- This ring sits on the back of a robot joint's output plate. It centres the plate in the ring gear and keeps gear grease from the plate joint and the cable tube.
- Datum: the plate's back, z = 0, z into the gear.
- Plate: aluminium, with a round step 23.03 across and 1.2 high. A 15 mm tube, 54 long, stands on it.
- Ring gear: recess 36.8 across and 3.1 deep, sealed with an O-ring 35 x 1.
- Shaft seal 17 x 23 x 3, at z 1.2 to 4.2.
- Flexspline: toothed mouth from z 3.4, 34.8 inside, flexing.
- Wave generator: face at z 4.9, turning at up to 4,950 rpm.
- The bolts carry the torque; this ring only locates. Grease, -10 to 45 °C outside.
- 1,500 a year.

Made in one piece with the plate, the seal's bore would have to be cut round a 54 mm tube. As a separate ring it is open to the boring bar, and bore, pilot and O-ring groove are turned in one chucking. It is 6061-T6 like the plate, so the 0.03 press between them stays the same when warm.

- One plain 23 mm bore serves both the plate's step and the shaft seal.
- The pilot is 36.79 across and ends at z 2.9, 0.2 short of the recess floor, so the plate seats on the gear's face and not on this ring.
- Its groove is 1.3 wide and leaves 0.8 for the 1 mm cord, a squeeze of 20 %.
- Beyond the pilot the ring narrows to 27, because it must reach inside the flexspline's mouth to cover the seal's full width. It stops at z 4.2, 0.7 from the wave generator.

The model, in CadQuery:

```python
"""Seal carrier."""

import cadquery as cq

FIT = 0.01
EDGE = 0.3  # edge breaks and lead-ins
GLAND = 0.8
PLATE_T = 3
SPIGOT_D, SPIGOT_TOP = 36.8, 5.9  # the carrier's pilot in the ring gear
GROOVE_Z, GROOVE_W = 3.8, 1.3
SHAFT_SEAL = (17, 23, 3)  # bore, outside, width; it runs on the motor shaft's nose and keeps the gear's grease from the boards
STEP_H = 1.2
CARRIER_HUB_D = 27
CARRIER_H = STEP_H + SHAFT_SEAL[2]


def half_section(*corners):
    """The outline of a turned piece from (diameter, z) corners."""
    return cq.Workplane("XZ").polyline([(d / 2, z) for d, z in corners]).close()


def rims(part, *places):
    """The round edges at these (diameter, z)."""
    return part.edges("%CIRCLE").filter(
        lambda e: any(abs(e.radius() - d / 2) < 1e-4 and abs(e.Center().z - z) < 1e-4 for d, z in places)
    )


spigot, root, bore = SPIGOT_D - FIT, SPIGOT_D - 2 * GLAND, SHAFT_SEAL[1]
groove, top = GROOVE_Z - PLATE_T, SPIGOT_TOP - PLATE_T
carrier = half_section(
    (bore, 0), (spigot, 0), (spigot, groove), (root, groove), (root, groove + GROOVE_W), (spigot, groove + GROOVE_W), (spigot, top),
    (CARRIER_HUB_D, top), (CARRIER_HUB_D, CARRIER_H), (bore, CARRIER_H),
).revolve(360, (0, 0, 0), (0, 1, 0))
carrier = rims(carrier, (bore, 0), (bore, CARRIER_H), (spigot, top), (CARRIER_HUB_D, CARRIER_H)).chamfer(EDGE)

result = carrier
```
